Design the carrier for a magnetic code ring that reads a robot joint's output angle. It sits on the end of an aluminium tube and must come off for service, then return to the same angle.

Zero is the shoulder on the tube that it rests against. Beyond it the tube is 13.98 mm in diameter, with a flat 6.68 mm from the axis. A ring nut, 16.3 mm across, clamps the part from 2 mm up. The code ring is 16.5 × 29 × 1 mm, bonded over a 0.2 mm shim that also starts 2 mm up.

Another hub spins at 3,000 rpm just below and around: its floor is 0.5 mm under zero, and its cup is 40 mm wide. There is no room for fingers at the rim. The only load is the ring's own weight. Yearly need, 6,000.

The part has to be thin, true and removable. I turn it from 6061 as a disc, 2 mm thick under the nut and the code ring. At 39 mm across it clears the spinning cup by 0.5 mm all round.

A recess 29.05 mm wide and 0.8 mm deep centres the code ring by its outside. The nut fits inside the ring's bore and presses on the same floor.

The bore is 14 mm with a flat at 6.7 mm, so the disc slides onto the tube in one position only. The fit is loose enough to slide, and the nut then holds the disc fast, but it doesn't bring back the angle. The tube's flat is 4.1 mm wide and has 0.02 mm of play: 0.02 / 2.06 is 0.01 rad, or about 0.6° each way. The round bore's 0.01 mm of play all round adds 0.3°. Merely slid on and clamped, the disc could miss its old angle by over 1.5°, and the joint's zero would be lost. So every time, the first included, the disc is turned clockwise against the flat, by two short screws in its puller threads, and held there while the nut is tightened, which drags it the same way. The play then always lies on the same side. The screws go in no deeper than the rim's 2.8 mm, short of the spinning hub, and come out before the joint runs. Wear or dirt of 5 µm at the flat would still turn the disc by 0.005 / 2.06, or 0.14°. The joint's zero is still checked after each refit, and set again if it has moved. A 5 µm anodised layer keeps aluminium from galling on aluminium.

Fingers can't grip the rim, so two M2.5 threads on a 33 mm circle, outside the code ring, take a puller.

The part in CadQuery (millimetres):

```python
"""Output encoder hub. The brief's zero, the tube's shoulder, is at z = 17.5."""

import cadquery as cq

SLIP = 0.05
ROOM = 0.5
TUBE_END = 14
BALL_W = 4
TUBE_BALL_Z = 13
CODE_Z = 19.5
OUTPUT_HUB_Z, OUTPUT_HUB_D = TUBE_BALL_Z + BALL_W + ROOM, 39
TUBE_FLAT = 6.7
CODE_LIP = 0.8
PULLER_PCD, PULLER_SCREWS = 33, (90, 270)  # two M2.5 threads for the puller, and for the screws that turn the disc clockwise against the flat at each fitting
OUTPUT_CODE = (16.5, 29)
PILLAR_H = 22


def flatted_bore(d, x, height):
    flat = cq.Workplane("XY").box(2, d, height, centered=(False, True, False)).translate((x, 0, 0))
    return cq.Workplane("XY").circle(d / 2).extrude(height).cut(flat)


def encoder_hub():
    """A disc with a recess for the code ring."""
    top = CODE_Z + CODE_LIP
    return (
        cq.Workplane("XY", origin=(0, 0, OUTPUT_HUB_Z))
        .circle(OUTPUT_HUB_D / 2)
        .extrude(top - OUTPUT_HUB_Z)
        .faces("<Z")
        .edges()
        .chamfer(0.3)
        .faces(">Z")
        .workplane(origin=(0, 0, top))
        .hole(OUTPUT_CODE[1] + SLIP, CODE_LIP)
        .faces(">Z")
        .edges(cq.selectors.RadiusNthSelector(0))
        .chamfer(0.15)
        .faces(">Z")
        .workplane(origin=(0, 0, top))
        .polarArray(PULLER_PCD / 2, PULLER_SCREWS[0], 360, len(PULLER_SCREWS))
        .hole(2.5)
    )


result = encoder_hub().cut(flatted_bore(TUBE_END, TUBE_FLAT, PILLAR_H))
```
